Design the rotor shaft of a 120 W motor that drives a gearhead directly through teeth at its front end. Positions are from the motor's mounting face, plus towards the gearhead.

- Teeth from +3 to +19.5: 10 teeth, normal module 0.8, 20 degrees, right-hand helix 25 degrees, shift 0.3, tips 10.9 mm.
- Lip seal for a 12 mm shaft, its lip at −8.5.
- Front bearing, bore 12, from −14 to −24, fitted over the teeth.
- Rotor core with end discs, bore 14, from −26.5 to −54.5, fitted from the rear.
- Rear bearing, bore 8, from −60.05 to −67.05.
- Peak load at mid-tooth: 0.76 N m, 190 N across, 80 N along, either way.
- 3,000 rpm, in grease at the front.
- The smallest gear cutter is 23 mm across.
- 20,000 a year.

The diameters follow the order of fitting: the front bearing comes from the front and the core from the rear, up to one 17 mm collar, and the rear bearing stops at an 11 mm neck. The front bearing passes the 10.9 mm teeth and the 11.96 mm seal track before it grips its 12.006 mm seat.

The root of the teeth is only 7.3 mm across, too little to bore for a separate shaft, so the teeth are cut into the shaft itself. The 23 mm cutter needs a way out. A 7.2 mm neck follows the teeth and rises on a 16.4 mm arc, ending at −6.5, 2 mm before the lip. Under the side load, bending there peaks at 190 × 11.25 / 40.5 mm³ = 53 MPa.

42CrMo4 is turned from bar, knurled for the core and hobbed. Pinion and track are induction-hardened against wear, then the track and the bearing seats are ground between centres, the track by plunging, so that no spiral carries grease past the lip. Grooves 1 mm wide at both bearing shoulders let the wheel run out.

The model, in CadQuery:

```python
"""Pinion shaft."""

import math
import cadquery as cq

HOUSING_L = 65
BORE_STOCK = 0.25  # at the mouth of a cored bore
WALL = 3
LEAD_IN = 0.5
SEAL_Z = -6.5  # the shoulder in front of the shaft seal; the lip runs 2 behind the end of the hob's neck
BEARING_RELIEF = 0.5  # between seal and bearing
RELIEF_W, RELIEF_DEPTH = 1, 0.25  # grooves at the shoulders of fitting seats
COVER_L = 7
FRONT_BEARING = (12, 32, 10, 18.4, 19)
REAR_BEARING = (8, 22, 7, 12.5, 13.1)
BEARING_GRIP = 0.006
SEAL_W = 7
WAVE_HIGH = 1.2
SHIM_T = 0.5
SHEET_T = 0.5
STATOR_Z = -27.5  # its front face
ROTOR_SHEETS = 52  # the last eight carry the magnets past the stator, to the sensors
CORE_BORE, CORE_GRIP = 14, 0.04
BALANCE_T = 1
PINION_Z, PINION_L, PINION_D = 19.5, 16.5, 10.9
TEETH, MODULE, HELIX, SHIFT, PRESSURE_ANGLE, BACKLASH = 10, 0.8, 25, 0.3, 20, 0.05
RUN_OUT, RUN_OUT_D, HOB_OVERRUN = 9.5, 7.2, 1  # the teeth end in a neck that clears a hob of 23, swivelled to the helix
CENTRE_D, CENTRE_ANGLE = 2.8, 60
TRACK_D, SHOULDER_D, NECK_D = 11.96, 17, 11
SHAFT_CHAMFER = 0.4


def tan(degrees):
    return math.tan(math.radians(degrees))


def polar(r, degrees):
    return r * math.cos(math.radians(degrees)), r * math.sin(math.radians(degrees))


FRONT_BEARING_Z = SEAL_Z - SEAL_W - BEARING_RELIEF
SHOULDER_Z = FRONT_BEARING_Z - FRONT_BEARING[2]
CORE_L = ROTOR_SHEETS * SHEET_T
CORE_END_Z = STATOR_Z - CORE_L
COVER_POCKET = COVER_L - WALL - BORE_STOCK  # the bearing pocket's floor, behind the joint face
SHIM_Z = -HOUSING_L - COVER_POCKET
WAVE_Z = SHIM_Z + SHIM_T
SHAFT_END_Z = WAVE_Z + WAVE_HIGH
REAR_BEARING_Z = SHAFT_END_Z + REAR_BEARING[2]
DISC_SEAT_Z = STATOR_Z + BALANCE_T
TEETH_END_Z = PINION_Z - PINION_L


def tooth_gap():
    """One gap of the pinion: involute flanks on a right-hand helix."""
    helix, normal = math.radians(HELIX), math.radians(PRESSURE_ANGLE)
    pitch_r = TEETH * MODULE / math.cos(helix) / 2
    pressure = math.atan(math.tan(normal) / math.cos(helix))
    base_r, root_r, top_r = pitch_r * math.cos(pressure), pitch_r - (1.25 - SHIFT) * MODULE, PINION_D / 2 + MODULE / 5
    half_tooth = (math.pi / 2 + 2 * SHIFT * math.tan(normal)) / TEETH - BACKLASH / (2 * pitch_r)

    def flank(r):
        roll = math.acos(min(base_r / r, 1))
        return polar(r, math.degrees(math.pi / TEETH - half_tooth - (math.tan(pressure) - pressure) + (math.tan(roll) - roll)))

    upper = [flank(root_r)] + [flank(base_r + (top_r - base_r) * k / 4) for k in range(5)]
    lower = [(x, -y) for x, y in reversed(upper)]
    twist, past = math.degrees(math.tan(helix) / pitch_r), SHAFT_CHAMFER
    return (
        cq.Workplane("XY", origin=(0, 0, TEETH_END_Z - past))
        .moveTo(*upper[0])
        .spline(upper[1:], includeCurrent=True)
        .lineTo(top_r + MODULE, 0)
        .lineTo(*lower[0])
        .spline(lower[1:], includeCurrent=True)
        .threePointArc((root_r, 0), upper[0])
        .close()
        .twistExtrude(PINION_L + 2 * past, (PINION_L + 2 * past) * twist)
        .rotate((0, 0, 0), (0, 0, 1), -past * twist)
    )


def shaft_profile():
    """The (r, z) corners of the shaft from the pinion's end to the rear."""
    tip, track, shoulder, core, neck = PINION_D / 2, TRACK_D / 2, SHOULDER_D / 2, (CORE_BORE + CORE_GRIP) / 2, NECK_D / 2
    front, rear = ((bearing[0] + BEARING_GRIP) / 2 for bearing in (FRONT_BEARING, REAR_BEARING))
    c, seat_end = SHAFT_CHAMFER, CORE_END_Z - BALANCE_T
    pinion_side = [(tip - c, PINION_Z), (tip, PINION_Z - c), (tip, TEETH_END_Z), (track, TEETH_END_Z - RELIEF_W), (track, FRONT_BEARING_Z + LEAD_IN), (front, FRONT_BEARING_Z),
                   (front, SHOULDER_Z), (shoulder - c, SHOULDER_Z), (shoulder, SHOULDER_Z - c)]
    rotor_side = [(shoulder, DISC_SEAT_Z), (core, DISC_SEAT_Z), (core, seat_end), (core - c, seat_end - 2 * c), (neck, seat_end - 2 * c),
                  (neck, REAR_BEARING_Z), (rear, REAR_BEARING_Z), (rear, SHAFT_END_Z + c), (rear - c, SHAFT_END_Z)]
    return pinion_side + rotor_side


centre = CENTRE_D / 2 / tan(CENTRE_ANGLE / 2)
shaft = (
    cq.Workplane("XZ")
    .polyline([(0, PINION_Z - centre), (CENTRE_D / 2, PINION_Z), *shaft_profile(), (CENTRE_D / 2, SHAFT_END_Z), (0, SHAFT_END_Z + centre)])
    .close()
    .revolve(360, (0, 0), (0, 1))
)

foot, top = (RUN_OUT_D / 2, TEETH_END_Z - HOB_OVERRUN), (TRACK_D / 2, TEETH_END_Z - RUN_OUT)
run_out = (
    cq.Workplane("XZ")
    .moveTo(*top)
    .lineTo(SHOULDER_D / 2, top[1])
    .lineTo(SHOULDER_D / 2, TEETH_END_Z)
    .lineTo(RUN_OUT_D / 2, TEETH_END_Z)
    .lineTo(*foot)
    .tangentArcPoint(top, relative=False)
    .close()
    .revolve(360, (0, 0), (0, 1))
)
shaft = shaft.cut(run_out)

for bearing, z in ((FRONT_BEARING, SHOULDER_Z), (REAR_BEARING, REAR_BEARING_Z - RELIEF_W)):
    relief = (
        cq.Workplane("XY", origin=(0, 0, z))
        .circle(SHOULDER_D / 2)
        .circle(bearing[0] / 2 - RELIEF_DEPTH)
        .extrude(RELIEF_W)
    )
    shaft = shaft.cut(relief)

gap = tooth_gap()
for k in range(TEETH):
    shaft = shaft.cut(gap.rotate((0, 0, 0), (0, 0, 1), k * 360 / TEETH))

result = shaft
```
